An upright vessel behind a screw compressor separates oil from air and stores the oil. This part is its round wall. Heights count from the wall's lower edge.

- **Contents:** about 4.8 l in all, of which 2.5 l is oil.
- **Ends:** two flat steel discs, turned to suit the wall. Each enters it by 3 mm, and their inner faces are 319 mm apart.
- **Sight glass socket:** 36 mm round steel, horizontal, its axis at 165 mm.
- **Filler socket:** 36 mm round steel on the same side. Its axis crosses the outer surface at 228 mm and rises outward at 35° to the horizontal.
- **Pressure:** 12 bar, where the safety valve opens.
- **Temperature:** up to 110 °C.
- **Room:** 150 mm in diameter, beside an oil hose.
- **Joints:** permanent and tight on all four neighbours.
- **Quantity:** 1,500 a year.

With 319 mm between the ends, 4.8 l needs a bore of about 138 mm. A tube of 146 × 4 mm gives π/4 × 138² × 319 = 4.77 l and stays inside the 150 mm allowed. Tube needs no rolling and no long seam: it is sawn to 325 mm, which is 319 plus 3 mm over each end.

At 12 bar the hoop stress is 1.2 × 138 / (2 × 4) = 21 MPa. At the edge of a hole it rises to about three times that, some 62 MPa, still far below the 355 MPa yield strength of P355. That steel is also made for welded pressure parts.

The saw cuts stay square, since the discs can carry the weld bevels. Both socket holes are milled 36.4 mm wide along their sockets' axes, 0.2 mm clear all round. The sloping one comes out taller than wide. Powder coating follows the welding, which would burn it.

The oil stands at 2,500,000 / 14,957 + 3 = 170 mm, within view of the glass.

CAD program (CadQuery, mm):

```python
"""Vessel shell."""

import math

import cadquery as cq

VESSEL_D, VESSEL_ZS = 146, (296, 654)
VESSEL_T = 4
VESSEL_FLOOR_T = 20
VESSEL_TOP_T = 19
VESSEL_SPIGOT = 3
SHELL_L = VESSEL_ZS[1] - VESSEL_ZS[0] - VESSEL_FLOOR_T - VESSEL_TOP_T + 2 * VESSEL_SPIGOT
SHELL_Z = VESSEL_FLOOR_T - VESSEL_SPIGOT
NOZZLE_HOLE = 36.4
FILLER_L = 62
SIGHT_Z, SIGHT_OUT = 182, 28
FILLER_ROOT, FILLER_LEAN, FILLER_OUT = 245, 55, 40

HOLE_DEPTH = FILLER_L + 10

sight_hole = (
    cq.Workplane("XZ", origin=(0, VESSEL_D / 2 + SIGHT_OUT, SIGHT_Z - SHELL_Z))
    .circle(NOZZLE_HOLE / 2)
    .extrude(HOLE_DEPTH)
)

lean = math.radians(FILLER_LEAN)
filler_plane = cq.Plane(
    origin=(0, VESSEL_D / 2, FILLER_ROOT - SHELL_Z),
    xDir=(1, 0, 0),
    normal=(0, math.sin(lean), math.cos(lean)),
)
filler_hole = (
    cq.Workplane(filler_plane)
    .workplane(offset=FILLER_OUT - HOLE_DEPTH)
    .circle(NOZZLE_HOLE / 2)
    .extrude(HOLE_DEPTH)
)

result = (
    cq.Workplane("XY")
    .circle(VESSEL_D / 2)
    .circle(VESSEL_D / 2 - VESSEL_T)
    .extrude(SHELL_L)
    .cut(sight_hole)
    .cut(filler_hole)
)
```
